An optical encoder needs one base that holds its lamp and its circuit board on either side of a spinning glass disc. Heights are from the motor bracket's seat.

- Bracket: pilot 23.98 mm across, 3 mm high; two M3 threads at radius 22.3 mm, 0° and 180°. The base must turn at least 4° each way for adjustment, then clamp.
- Shaft 10 mm thick through the middle; above 7.5 mm a hub 16 mm across.
- Disc: 35 mm across, from 17.5 to 18.5 mm.
- Lamp: 5 mm across, 6 mm long plus a 0.8 mm lens, under the disc at radius 13.5 mm, 90°. Its two leads leave at the bottom.
- Board: underside at 22 mm, within 0.02 mm. Screw holes for M3 at radius 21.5 mm, at 30°, 150° and 270°; holes for 2.5 mm pins at 44° and 136°.
- Room inside the cover: radius 26.4 mm up to 5 mm, 26 mm above that.
- Air at 80 °C.
- 6,000 a year.

Lamp, disc and board must keep their places to hundredths, so I want one stiff piece with few machined faces. It is die-cast in A380; the underside and the 24 H6 pilot bore are turned, and the post tops milled.

The base is a 3 mm disc of radius 26 mm with a raised middle over the pilot. Three posts carry the board at 22 mm. They stay at least 0.7 mm outside the glass disc. Two posts are drawn out sideways, so that each also holds a reamed hole for a locating pin, one on either side of the lamp.

The lamp sits in a 9 mm tower, bored 5.1 mm and 6 mm deep from the top at 16 mm. Its lens stays 0.7 mm below the disc, and the tower clears the hub by 0.8 mm. A slot in the tower lets the leads out.

Two curved slots allow 8° of turn each way, twice what is asked.

The model, in FreeCAD:

```python
"""Encoder holder."""

import FreeCAD as App
import Part
from FreeCAD import Vector
import math

STOCK = 0.5  # left on a casting's machined faces
CORE_DRAFT = 3
LEAD_IN = 0.5
CLEAR = {3: 3.4, 4: 4.5}  # clearance holes by thread
PITCH = {3: 0.5, 4: 0.7, 5: 0.8, 16: 1.5}
PIN_FIT = 0.02  # dowels are pressed into holes reamed so much under size
HOLDER_PILOT_D = 24
HOLDER_PILOT_H = 3
HOLDER_R, HOLDER_T, HAT_R, HAT_H, HOLDER_HOLE = 26, 3, 15, 6, 12
CLAMP_R, CLAMP_SWING = 22.3, 8
POST_R, POST_D, POST_H, POST_ANGLE, POST_TAP, POST_DRILL = 21.5, 6, 22, 30, 7.5, 9
DOWEL_D = 2.5
DOWEL_REAM = 4.5
DOWEL_DRILL = 5.5
DOWELS = [POST_ANGLE + 14, 180 - POST_ANGLE - 14]
TRACK_R, TOWER_D, TOWER_H, LAMP_D, LAMP_L, LAMP_SLOT = 13.5, 9, 16, 5, 6, 2.5
LAMP_BORE = LAMP_D + 0.1


def polar(r, angle, z=0):
    return Vector(r * math.cos(math.radians(angle)), r * math.sin(math.radians(angle)), z)


def lean(height, angle):
    """How far a drafted wall moves over its height."""
    return height * math.tan(math.radians(angle))


def revolved(points):
    """A half section through (x, z) or (x, z, corner radius), turned about Z; the last point is a sharp corner."""
    corners = [Vector(p[0], 0, p[1]) for p in points]
    edges = []
    here = corners[-1]
    for i, p in enumerate(points):
        corner = corners[i]
        if len(p) == 3:
            radius = p[2]
            back = (corners[i - 1] - corner).normalize()
            ahead = (corners[i + 1] - corner).normalize()
            half = back.getAngle(ahead) / 2
            inward = (back + ahead).normalize()
            start = corner + back * (radius / math.tan(half))
            end = corner + ahead * (radius / math.tan(half))
            middle = corner + inward * (radius / math.sin(half) - radius)
            edges.append(Part.LineSegment(here, start).toShape())
            edges.append(Part.Arc(start, middle, end).toShape())
            here = end
        else:
            edges.append(Part.LineSegment(here, corner).toShape())
            here = corner
    face = Part.Face(Part.Wire(edges))
    return face.revolve(Vector(0, 0, 0), Vector(0, 0, 1), 360)


def slot(a, b, radius, z):
    """The outline of a straight slot at height z, with its ends centred on a and b."""
    along = (b - a).normalize() * radius
    side = Vector(-along.y, along.x, 0)
    a = Vector(a.x, a.y, z)
    b = Vector(b.x, b.y, z)
    return Part.Wire([
        Part.LineSegment(a - side, b - side).toShape(),
        Part.Arc(b - side, b + along, b + side).toShape(),
        Part.LineSegment(b + side, a + side).toShape(),
        Part.Arc(a + side, a - along, a - side).toShape(),
    ])


def curved_slot(r, width, start, arc, z):
    """The outline of a slot along an arc about Z, at height z."""
    half = width / 2
    middle, end = start + arc / 2, start + arc
    outer, inner = r + half, r - half
    return Part.Wire([
        Part.Arc(polar(outer, start, z), polar(outer, middle, z), polar(outer, end, z)).toShape(),
        Part.Arc(polar(outer, end, z), polar(r, end, z) + polar(half, end + 90), polar(inner, end, z)).toShape(),
        Part.Arc(polar(inner, end, z), polar(inner, middle, z), polar(inner, start, z)).toShape(),
        Part.Arc(polar(inner, start, z), polar(r, start, z) + polar(half, start - 90), polar(outer, start, z)).toShape(),
    ])


def tapped_hole(d, thread_depth, drill_depth):
    """A blind tapped hole that runs down from z = 0."""
    core = (d - PITCH[d]) / 2
    return revolved([(0, 0), (d / 2, 0), (d / 2, -thread_depth), (core, -thread_depth), (core, -drill_depth), (0, -drill_depth - lean(core, 20))])


HOLDER_RECESS = HOLDER_PILOT_H + 0.5
POSTS = [POST_ANGLE + 120 * k for k in range(3)]
DOWEL_CORE = DOWEL_D - 0.2


def holder_casting():
    """The encoder holder as it leaves the die, parted at its underside."""
    pilot_r = HOLDER_PILOT_D / 2 - STOCK
    casting = revolved([(0, -STOCK), (HOLDER_R, -STOCK), (HOLDER_R - 0.15, HOLDER_T, 0.3), (HAT_R, HOLDER_T, 1), (HAT_R - 0.2, HAT_H, 1), (0, HAT_H)])

    # three posts; two are drawn out to carry a dowel
    post_top = POST_H + STOCK
    foot_r = POST_D / 2 + lean(post_top - HOLDER_T, 1.2)
    posts = []
    for post, dowel in zip(POSTS, DOWELS):
        a, b = polar(POST_R, post), polar(POST_R, dowel)
        posts.append(Part.makeLoft([slot(a, b, foot_r, HOLDER_T), slot(a, b, POST_D / 2, post_top)], True, True))
    posts.append(Part.makeCone(foot_r, POST_D / 2, post_top - HOLDER_T, polar(POST_R, POSTS[2], HOLDER_T)))
    casting = casting.multiFuse(posts).removeSplitter()
    feet = [e for e in casting.Edges
            if abs(e.CenterOfMass.z - HOLDER_T) < 0.01
            and HAT_R + 2 < math.hypot(e.Vertexes[0].X, e.Vertexes[0].Y) < HOLDER_R - 0.8]
    casting = casting.makeFillet(0.5, feet)

    # two curved slots for the clamp screws
    width = CLEAR[3] + 0.3
    narrow = width - 2 * lean(HOLDER_T + STOCK, CORE_DRAFT)
    for start in (-CLAMP_SWING, 180 - CLAMP_SWING):
        casting = casting.cut(Part.makeLoft([
            curved_slot(CLAMP_R, narrow, start, 2 * CLAMP_SWING, -STOCK),
            curved_slot(CLAMP_R, width, start, 2 * CLAMP_SWING, HOLDER_T),
        ], True, True))

    # the lamp's tower, slotted for the leads
    tower = Part.makeCone(TOWER_D / 2 + 0.3, TOWER_D / 2, TOWER_H - HOLDER_T, Vector(0, TRACK_R, HOLDER_T))
    casting = casting.fuse(tower).removeSplitter()
    foot = [e for e in casting.Edges
            if e.CenterOfMass.z < HAT_H + 0.01
            and math.hypot(e.CenterOfMass.x, e.CenterOfMass.y - TRACK_R) < TOWER_D / 2 + 0.4]
    casting = casting.makeFillet(0.5, foot)
    slot_r = (LAMP_SLOT + 0.7) / 2
    slot_y = TRACK_R + TOWER_D / 4
    slot_floor = HAT_H + 0.2
    a = Vector(0, slot_y - TOWER_D / 2 + slot_r, 0)
    b = Vector(0, slot_y + TOWER_D / 2 - slot_r, 0)
    casting = casting.cut(Part.makeLoft([
        slot(a, b, slot_r - lean(TOWER_H - slot_floor, 2), slot_floor),
        slot(a, b, slot_r, TOWER_H),
    ], True, True))

    return casting.cut(revolved([(0, -STOCK), (pilot_r, -STOCK), (pilot_r - 0.2, HOLDER_RECESS - STOCK, 0.6), (HOLDER_HOLE / 2 + 0.2, HOLDER_RECESS - STOCK),
                                 (HOLDER_HOLE / 2, HAT_H), (0, HAT_H)]))


pilot_r = HOLDER_PILOT_D / 2
holder = holder_casting().common(Part.makeCylinder(HOLDER_R + 1, POST_H))
holder = holder.cut(revolved([(0, 0), (pilot_r + LEAD_IN, 0), (pilot_r, LEAD_IN), (pilot_r, HOLDER_RECESS), (0, HOLDER_RECESS)]))
for angle in POSTS:
    holder = holder.cut(tapped_hole(3, POST_TAP, POST_DRILL).translated(polar(POST_R, angle, POST_H)))
for angle in DOWELS:
    holder = holder.cut(Part.makeCylinder(DOWEL_CORE / 2, DOWEL_DRILL, polar(POST_R, angle, POST_H - DOWEL_DRILL)))
    holder = holder.cut(Part.makeCylinder((DOWEL_D - PIN_FIT) / 2, DOWEL_REAM, polar(POST_R, angle, POST_H - DOWEL_REAM)))
holder = holder.cut(Part.makeCylinder(LAMP_BORE / 2, LAMP_L, Vector(0, TRACK_R, TOWER_H - LAMP_L)))

result = holder
Part.show(result)
```
